The satellite receiver in our quadcopter's tail needs a clear view of the sky, above the metal around it. Please design its stand.

It straddles two upright aluminium side plates, each 2 mm thick, with inner faces 66 mm apart. Take the datum midway between them, level with their top edges. Each plate has a 3.4 mm hole 6 mm below that edge, for a 2.9 x 9.5 mm tapping screw from outside. The receiver is 30 mm square and 8 mm high, weighs 16 g, and is stuck down with a 16 x 16 x 1 mm foam pad. The canopy leaves 34.5 mm above the plates' edges at the receiver's corners. Leads pass between the plates, so leave the middle open.

There is vibration but no other load. One per aircraft, 100 a year.

Height is what the receiver needs, and the canopy caps it. With 9 mm for pad and receiver, I put the top of the stand 23 mm above the plates, which leaves about 2.5 mm.

The form is an arch, 16 mm long to match the pad, in sintered PA12, which doesn't shade the antenna and needs no tool. Small shoulders rest on the plates' top edges, so the screws only hold it down and don't set its height. Below them, blocks 9 mm thick fit between the plates and take the 7.5 mm of screw that comes through, in 2.3 mm pilots.

The limbs lean inward and taper from about 3.7 mm at the shoulder to 2 mm at the top, since bending is greatest low down. The top is 2 mm thick and has some 31 mm of flat width for the receiver. The space beneath stays open for the leads.

CAD program (build123d, mm):

```python
"""Receiver saddle. It sits on the side plates, and holds the satellite receiver above the metal around it.
z points up, and the plates' top edges lie at z = 164."""

from build123d import *

PILOT = 2.3
SHEET = 2
FRAME_HALF = 33
FRAME_TOP = 164
SADDLE_L = 16
SADDLE_TOP = 187
SADDLE_SCREW_Z = 158
CUT = Mode.SUBTRACT
FRAME_OUT = FRAME_HALF + SHEET


def rod(d, start, way, length):
    return Solid.make_cylinder(d / 2, length, Plane(start, z_dir=way))


def rounded(corners):
    """A face through corners (x, y, radius)."""
    face = Face(Wire.make_polygon([c[:2] for c in corners]))
    face = face if face.normal_at().Z > 0 else -face
    for x, y, radius in corners:
        if radius:
            face = face.fillet_2d(radius, [face.vertices().sort_by_distance((x, y, 0))[0]])
    return face


def symmetric(half):
    return rounded(half + [(-x, y, r) for x, y, r in reversed(half)])


foot, inner = SADDLE_SCREW_Z - 4, FRAME_HALF - 9
with BuildPart() as saddle:
    with BuildSketch(Plane.XZ):
        add(symmetric([(FRAME_HALF, foot, 0), (FRAME_HALF, FRAME_TOP, 0), (FRAME_OUT, FRAME_TOP, 0), (FRAME_OUT, FRAME_TOP + 2, 1), (17, SADDLE_TOP, 3)]))
        add(symmetric([(inner, foot, 0), (inner, foot + 8, 1), (FRAME_HALF - 2, FRAME_TOP + 1, 1), (16, SADDLE_TOP - 2, 2)]), mode=CUT)
    extrude(amount=SADDLE_L / 2, both=True)
    add(rod(PILOT, (-FRAME_HALF, 0, SADDLE_SCREW_Z), (1, 0, 0), 2 * FRAME_HALF), mode=CUT)

result = saddle.part
```
